A cast beam joins two upright axes, 445 mm apart, in a medical arm. This cover closes it from below. x runs from axis 1 to axis 2; heights are from the floor.

It meets the top cover along a plane at z = 1444 on axis 1, rising 62 mm to axis 2. There the outline is 204 mm wide, with round ends about both axes. At axis 1 a boss of 140 mm diameter passes down through it, and the fixed collar below ends at z = 1346. The beam has pads facing down with M5 threads at x = 170, z = 1380 and x = 320, z = 1440, on the middle line.

Under axis 2 a loose turn of cables lies in the cover, down to about z = 1387 at x = 343. A brake of 135 mm diameter must come out there for service without removing the cover. A bought snap-in cap for a 140 mm hole closes that opening. 250 a year, wiped with disinfectant.

This is a shallow trough, so I mould it in PC-ABS with a 4 mm wall and its outer face up in the tool. The parting follows the sloping joint with the top cover. The sides lean nearly 6° and release easily.

The underside is level at z = 1350 near axis 1, 4 mm above the collar, and then rises toward axis 2. That slope leaves just enough floor for the cables' loose turn to lie on.

Two M5 screws hold it. The pads are high above the outer face, so a conical well reaches in to each; the deeper one goes in 57 mm. The wells widen outward, which gives draft and room for a driver.

A 144 mm opening clears the boss by at least 2 mm. Under axis 2 a 140 mm hatch lets the brake through. The cover's edge stops 0.6 mm short of the joint plane, and inside, the wells' feet are rounded by 2 mm and the corner between floor and sides by 5 mm.

The part in build123d (millimetres):

```python
"""Carrier bottom cover."""

import math
from functools import cache
from build123d import *

CARRIER_L = 445  # axis 1 to axis 2
WALL = 4
SEAM = 0.6
FILLET = 2
CARRIER_R, CARRIER_CREASE, CARRIER_RISE = 102, 1444, 62  # the crease's height at axis 1, and its rise to axis 2
CARRIER_TOP = [(-120, 1520), (345, 1600, 400), (580, 1600)]
CARRIER_BOTTOM = [(580, 1414), (100, 1350, 400), (-120, 1350)]
BOSS_R = 70
Z = Vector(0, 0, 1)
CUT, COMMON = Mode.SUBTRACT, Mode.INTERSECT


def level(z):
    return Plane.XY.offset(z)


def side(y):
    """The plane at y, with u = x and v = z."""
    return Plane.XZ.offset(-y)


def outline(corners, plane=Plane.XY, inset=0.0):
    """A polygon with rounded corners, drawn in by inset."""
    spots = [Vector(c[0], c[1]) for c in corners]
    hand = math.copysign(1, sum(a.cross(b).Z for a, b in zip(spots, spots[1:] + spots[:1])))
    bends = []
    for k, corner in enumerate(corners):
        come, go = (spots[k] - spots[k - 1]).normalized(), (spots[(k + 1) % len(spots)] - spots[k]).normalized()
        turn = math.atan2(come.cross(go).Z, come.dot(go))
        inward = Z.cross(come + go).normalized() * hand
        spot = spots[k] + inward * (inset / math.cos(turn / 2))
        r = corner[2] if len(corner) > 2 else 0
        r = r and max(r - inset * hand * math.copysign(1, turn), 1.0)
        reach, sag = r * math.tan(abs(turn) / 2), r / math.cos(turn / 2) - r
        bends.append((spot - come * reach, spot + inward * (sag * hand * math.copysign(1, turn)), spot + go * reach))
    edges = []
    for (a, middle, b), following in zip(bends, bends[1:] + bends[:1]):
        if (a - b).length > 1e-6:
            edges.append(Edge.make_three_point_arc(a, middle, b))
        if (b - following[0]).length > 1e-6:
            edges.append(Edge.make_line(b, following[0]))
    return plane * Face(Wire(edges))


def stack(*faces, smooth=False):
    """The solid through a row of sections."""
    return Solid.make_loft([face.outer_wire() for face in faces], ruled=not smooth)


def slab(corners, plane, a, b, inset=0.0, draft=0.0):
    """An outline drawn from plane(a) to plane(b), narrowing by the draft."""
    first = outline(corners, plane(a), inset)
    if draft:
        return stack(first, outline(corners, plane(b), inset + abs(b - a) * math.tan(math.radians(draft))))
    return Solid.extrude(first, plane(b).origin - plane(a).origin)


def rod(d, a, b, end_d=None):
    """A round bar, or a cone, from point a to point b."""
    way = Vector(b) - Vector(a)
    start = Plane(origin=a, z_dir=way)
    return Solid.make_cone(d / 2, end_d / 2, way.length, start) if end_d else Solid.make_cylinder(d / 2, way.length, start)


def turned(profile):
    """The solid of revolution about z of corners (radius, z)."""
    return Solid.revolve(outline(profile, Plane.XZ), 360, Axis.Z)


def beyond(point, normal, inset=0.0, size=1500):
    """All that lies outside a facet."""
    facet = Plane(origin=point, z_dir=normal).offset(-inset)
    return Solid.make_cylinder(size, size, facet)


def creases(part, least=8):
    """The edges at which the faces meet at more than this angle."""
    sharp = []
    for edge in part.edges():
        faces = [face for face in part.faces() if any(edge.is_same(e) for e in face.edges())]
        if len(faces) == 2 and faces[0].normal_at(edge @ 0.5).get_angle(faces[1].normal_at(edge @ 0.5)) > least:
            sharp.append(edge)
    return sharp


def inside_corners(part, least=35):
    """The edges at which two walls meet in a hollow corner of more than this angle."""
    beside, corners = {}, []
    for face in part.faces():
        for edge in face.edges():
            beside.setdefault(edge, []).append(face)
    for edge, faces in beside.items():
        a, b = (face.normal_at(edge @ 0.5) for face in (faces[0], faces[-1]))
        if a.get_angle(b) > least and part.solid().is_inside(edge @ 0.5 + (a - b).normalized() * 0.1):
            corners.append(edge)
    return corners


def upright(d, x, y, z0, z1, end_d=None):
    return rod(d, (x, y, z0), (x, y, z1), end_d)


def at(x, y, z, way=Z):
    """A place whose z points along way, out of the work."""
    return Location(Plane(origin=(x, y, z), z_dir=way))


PITCH = {2.5: 0.45, 3: 0.5, 4: 0.7, 5: 0.8, 6: 1, 8: 1.25, 10: 1.5, 12: 1.75, 16: 2}
CLEARANCE = {2.9: 3.4, 3: 3.4, 4: 4.5, 5: 5.5, 5.5: 6.6, 6: 6.6, 8: 9, 10: 11, 12: 13.5}
CAP_HEAD = {3: (5.5, 2.5), 4: (7, 3), 5: (8.5, 4), 6: (10, 5), 8: (13, 6), 10: (16, 8), 12: (18, 10)}  # diameter, key
CAP, SUNK, BUTTON, GRUB, TAPPING = "ISO4762", "ISO10642", "ISO7380", "ISO4026", "TAPPING"


@cache
def make_screw(kind, m, length):
    r = m / 2
    head = {CAP: lambda: [(r, 0), (CAP_HEAD[m][0] / 2, 0), (CAP_HEAD[m][0] / 2, m), (0, m)], SUNK: lambda: [(r, -0.62 * m), (1.12 * m, 0), (0, 0)],
            BUTTON: lambda: [(r, 0), (0.95 * m, 0), (0.95 * m, 0.1 * m), (0.45 * m, 0.55 * m), (0, 0.55 * m)], GRUB: lambda: [(r, 0), (0, 0)],
            TAPPING: lambda: [(r, 0), (0.95 * m, 0), (0.95 * m, 0.5 * m), (0.6 * m, 0.8 * m), (0, 0.8 * m)]}[kind]()
    with BuildPart() as screw:
        add(turned([(0, -length), (0.4 * m, -length), (r, 0.1 * m - length), *head]))
        with BuildSketch(level(head[-1][1])):
            RegularPolygon(CAP_HEAD[m][1] / 2 if kind == CAP else 0.28 * m, 6, major_radius=False)
        extrude(amount=-0.45 * m, mode=CUT)
    return screw.part


def threaded(place, m, start, end):
    """A blind tapped hole between two depths under a place, with the drill going on below."""
    core = (m - PITCH[m]) / 2
    return place * turned([(0, -start), (m / 2, -start), (m / 2, -end), (core, -end), (core, -end - 2.5 * PITCH[m]), (0, -end - 2.5 * PITCH[m])])


def slot_hole(place, d, run, depth):
    """A hole under a place, drawn out by half of run each way."""
    with BuildPart() as slot:
        with BuildSketch(Plane(place.position, x_dir=run, z_dir=Plane(place).z_dir)):
            SlotCenterToCenter(run.length, d)
        extrude(amount=-depth)
    return slot.part


class Screws:
    """A set of like screws. grip is the thickness that they clamp; the same places give the holes and the screws.
    slots: for each screw, the way and the length by which its hole is drawn out, where a long moulding's shrinkage scatters."""

    def __init__(self, kind, m, length, grip, places, slots=None):
        self.kind, self.m, self.length, self.grip, self.places = kind, m, length, grip, places
        self.slots = slots or [Vector()] * len(places)
        self.bought = {"bought": f"{kind} {'' if kind == TAPPING else 'M'}{m}x{length}"}

    def seen_from(self, frame):
        return Screws(self.kind, self.m, self.length, self.grip, [frame * place for place in self.places])

    def holes(self, sunk=0):
        """Clearance holes, with a countersink, or a counterbore that deep."""
        r = CLEARANCE[self.m] / 2
        mouth = [(r, 0), (0, 0)]
        if self.kind == SUNK:
            mouth = [(r, r - 1.12 * self.m), (1.12 * self.m + 0.3, 0.3), (0, 0.3)]
        elif sunk:
            wide = CAP_HEAD[self.m][0] / 2 + 0.5
            mouth = [(r, 0), (wide, 0), (wide, sunk), (0, sunk)]
        hole = turned([(0, -self.grip - 0.3), (r, -self.grip - 0.3), *mouth])
        return [slot_hole(place, 2 * r, run, self.grip + 0.3) if run.length else place * hole for place, run in zip(self.places, self.slots)]

    def taps(self, through=0):
        """Tapped holes: blind, or through a wall that thick."""
        if through:
            return [place * upright(self.m, 0, 0, 0.3 - self.grip, -self.grip - through - 0.3) for place in self.places]
        return [threaded(place, self.m, self.grip - 0.3, self.length + 2 * PITCH[self.m]) for place in self.places]

    def pilots(self):
        """Core holes for screws that cut their own thread."""
        return [place * upright(round(0.8 * self.m, 1), 0, 0, -self.grip, -self.length - 2, round(0.8 * self.m, 1) - 0.025 * (self.length + 2 - self.grip)) for place in self.places]

    def threads(self, depth):
        """The tapped holes of a bought unit, as a list of sizes and end points."""
        return [{"male": False, "d": self.m, "pitch": PITCH[self.m], "from": list((p * Pos(0, 0, -self.grip)).position), "to": list((p * Pos(0, 0, -self.grip - depth)).position)} for p in self.places]

    def wells(self, height, t=0.0):
        """The cones of a cover that reach in to the screws' seats: t = 0 outside, t = grip the room for head and driver."""
        radii = [1.1 * self.m + self.grip - t + 0.5 + run.length / 2 for run in self.slots]
        cone = lambda r: turned([(0, t - self.grip), (r, t - self.grip, self.grip / 4 * (t == self.grip)), (r + 0.025 * height, height), (0, height)])
        return [place * cone(r) for place, r in zip(self.places, radii)]

    def placed(self, *frames):
        return [frame * place * make_screw(self.kind, self.m, self.length) for frame in frames or [Pos()] for place in self.places]


CARRIER_BOTTOM_SCREWS = Screws(BUTTON, 5, 12, WALL, [at(170, 0, 1380 - WALL, -Z), at(320, 0, 1440 - WALL, -Z)])


@cache
def carrier_skin(upper, t=0.0):
    """The upper or the lower half, each drawn from beyond the crease with its own draft."""
    plan = [(-CARRIER_R, -CARRIER_R, CARRIER_R), (CARRIER_L + CARRIER_R, -CARRIER_R, CARRIER_R), (CARRIER_L + CARRIER_R, CARRIER_R, CARRIER_R), (-CARRIER_R, CARRIER_R, CARRIER_R)]
    way, lean = (1, 0.025) if upper else (-1, 0.1)
    rise = CARRIER_RISE / CARRIER_L
    slope = lambda h: Plane(origin=(0, 0, CARRIER_CREASE + h), x_dir=(1, 0, rise), z_dir=(-rise, 0, 1))
    with BuildPart() as body:
        add(stack(*[outline([(u * math.hypot(1, rise), v, r) for u, v, r in plan], slope(way * h), t + lean * h) for h in (-10, 130)]))
        add(slab(CARRIER_TOP + CARRIER_BOTTOM, side, -150, 150, inset=t), mode=COMMON)
        fillet([e for e in creases(body.part, 30) if way * slope(0).to_local_coords(e @ 0.5).Z > 30], 9 - t)
    return body.part


def with_wells(skin, room, screws, height):
    """A cover: its skin less its room, with a well down to each screw's seat."""
    with BuildPart() as cover:
        add(skin)
        add(room.cut(*screws.wells(height)), mode=CUT)
        add(screws.wells(height, screws.grip), mode=CUT)
        add(screws.holes(), mode=CUT)
    return cover.part


def under_crease(h=0.0):
    """All below the plane of the carrier's crease."""
    return beyond((0, 0, CARRIER_CREASE + h), (CARRIER_RISE, 0, -CARRIER_L))


HATCH_D = 140  # a brake comes out through it

with BuildPart() as cover:
    add(with_wells(carrier_skin(False), carrier_skin(False, WALL), CARRIER_BOTTOM_SCREWS, 80))
    add(under_crease(-SEAM), mode=COMMON)
    add([upright(2 * BOSS_R + 4, 0, 0, 1340, 1370), upright(HATCH_D, CARRIER_L, 0, 1380, 1415)], mode=CUT)
    fillet(inside_corners(cover.part), FILLET)

result = cover.part
```
